A rail welding robot stands on one rail and steadies itself on the other through this bar, which pulls out for transport. Datum: the mouth of its socket, y toward the far rail.

- Socket: 41 mm square inside, 517 mm deep. A hand screw M8 comes from above at y = −14, through the socket's wall.
- At y = 1220 the bar meets the plate that carries the foot roller, in weldable aluminium. The far rail's centre is at y = 1137.
- A tool tray with 10 kg on it is clamped at y = 481. Its clamps suit a bar 40 mm square.
- Someone leaning on the robot puts 93 N on the foot. Bend there should stay under 10 mm.
- One person carries the robot's parts to site, so keep it light.
- 30 a year.

Stiffness for weight points to a hollow section, and the tray's clamps settle 40 mm square. With a 3 mm wall, I = (40⁴ − 34⁴) / 12 = 102,000 mm⁴, and 93 N at 1137 mm bends the tube 6.5 mm from the socket's mouth on. The stress is 21 MPa. In 6061 the tube weighs about 1.7 kg, and it can be welded to the foot's plate. It is a stock extrusion, so sawing and one hole finish it.

I make it 1420 mm long, which leaves 200 mm in the socket. The lean's 106 N m then becomes a couple of about 530 N between the ends of that length, which the walls can take. But that length bends too and tilts the bar at the mouth, which adds 93 × 1137² × 200 / (3 × 69,000 × 102,000) = 1.1 mm at the foot. That makes 7.6 mm, within the 10 mm limit. A 2 mm wall would save 0.5 kg, but I would be 73,400 mm⁴ and the foot would move 9 + 1.6 = 10.6 mm, which misses the limit by 0.6 mm.

The hand screw passes a 9 mm hole in the top wall only and presses on the tube's floor. It forces the bar down onto the socket, which takes out the 1 mm of play, and its stud also keeps the bar from sliding out.

CAD program (build123d, mm):

```python
"""Outrigger.

The solid's y starts at the bar's inner end, so the socket's mouth is at y = 200.
RIGGER_FROM, RIGGER_TO, SOCKET_TO and LOCK_Y count from the near rail's centre, 370 before the mouth.
"""

from build123d import *

X, Y, Z = Vector(1, 0, 0), Vector(0, 1, 0), Vector(0, 0, 1)
LOW = (Align.CENTER, Align.CENTER, Align.MIN)
CLEAR = {2.5: 2.9, 3: 3.4, 4: 4.5, 5: 5.5, 6: 6.6, 8: 9, 10: 11}
RIGGER = 40
RIGGER_WALL = 3  # with 2, a lean on the robot would move the foot by more than 10
RIGGER_FROM = 170
RIGGER_TO = 1590
SOCKET_TO = 370
SOCKET_COLLAR = 20
LOCK_Y = SOCKET_TO - SOCKET_COLLAR / 2 - 4  # the star knob's stud passes the bar's top wall and bears on its floor


def aim(point, way, x=None):
    """A place whose z axis points the given way."""
    way = Vector(way)
    return Plane(Vector(point), x_dir=Vector(x) if x else (X if abs(way.X) < 0.7 else Y).cross(way).cross(-way), z_dir=way).location


def slab(x, y, z, mode=Mode.ADD):
    """A block between two values on each axis."""
    with Locations((min(x), min(y), min(z))):
        Box(abs(x[1] - x[0]), abs(y[1] - y[0]), abs(z[1] - z[0]), align=Align.MIN, mode=mode)


def rods(d, points, along, length, mode=Mode.ADD):
    with Locations(*[aim(p, along) for p in points]):
        Cylinder(d / 2, length, align=LOW, mode=mode)


def holes(d, points, along, depth):
    rods(d, points, along, depth, Mode.SUBTRACT)


def square_tube(size, length):
    slab((-size / 2, size / 2), (0, length), (-size / 2, size / 2))
    bore = size / 2 - RIGGER_WALL
    slab((-bore, bore), (0, length), (-bore, bore), Mode.SUBTRACT)


with BuildPart() as bar:
    square_tube(RIGGER, RIGGER_TO - RIGGER_FROM)
    holes(CLEAR[8], [(0, LOCK_Y - RIGGER_FROM, RIGGER / 2)], -Z, RIGGER_WALL)

result = bar.part
```
